Each side of a floor toy needs a driven wheel body that carries a soft tyre. It is held on a knurled 2 mm steel axle, which reaches 5.15 mm beyond the end of a fixed bush, 4 mm across, that takes the wheel's side thrust. The tyre is 5 mm wide and 32 mm outside; its bore is 26.4 mm as moulded, to be stretched by 0.6 mm, and has a central groove 0.5 mm deep, 2 mm wide at the mouth and 0.6 at the bottom. The drive can put 88 mN m through the joint with the axle, and a child leaning on the middle of the toy's back adds up to 13 N on the wheel, as a free wheel further forward takes most of the load. It runs indoors at 220 rpm. We need 200,000 a year.

The wheel is pressed straight on the knurl, and nylon is tough enough to stay stretched there for years. The bore is 1.97 mm and 5 mm long, the full width, since 88 mN m means 88 N at the axle's surface.

The hub is 5.2 mm across, so its face covers the 4 mm bush and bears on all of it.

At 27 mm the rim stretches the tyre by 0.6 mm. A bead 0.5 mm high round the middle fills the tyre's groove and stops it walking off sideways in a turn.

A 1.4 mm web joins the hub to a rim 1.4 mm thick. Equal thickness lets both cool together, so the rim stays round. The dish is the same on both sides, so the wheel can be pressed on either way round, which saves the assembler a check.

The model, in CadQuery:

```python
"""Wheel."""

import cadquery as cq

KNURL_PRESS = 0.03
PIN_D = 2
RIM_D = 27
WHEEL_W = 5
BEAD = 0.5


def bore(z0, z1, d=PIN_D + 0.15):
    """A bore with a lead-in at each end."""
    return (
        cq.Workplane("XZ")
        .polyline([(0, z0), (d / 2 + 0.2, z0), (d / 2, z0 + 0.3), (d / 2, z1 - 0.3), (d / 2 + 0.2, z1), (0, z1)])
        .close()
        .revolve(360, (0, 0), (0, 1))
    )


def rim_line(d):
    """A rim's section, with the bead that keeps the tyre on."""
    return [(d / 2, -WHEEL_W / 2), (d / 2, -1), (d / 2 + BEAD, -0.3), (d / 2 + BEAD, 0.3), (d / 2, 1), (d / 2, WHEEL_W / 2)]


half, web, hub, rim = WHEEL_W / 2, 0.7, 2.6, RIM_D / 2 - 1.4
dish = [(0, half), (hub, half), (hub + 0.1, web), (rim - 0.1, web), (rim, half)]

result = (
    cq.Workplane("XZ")
    .polyline([(r, -z) for r, z in dish] + rim_line(RIM_D) + dish[::-1])
    .close()
    .revolve(360, (0, 0), (0, 1))
    .cut(bore(-half, half, PIN_D - KNURL_PRESS))
)
```
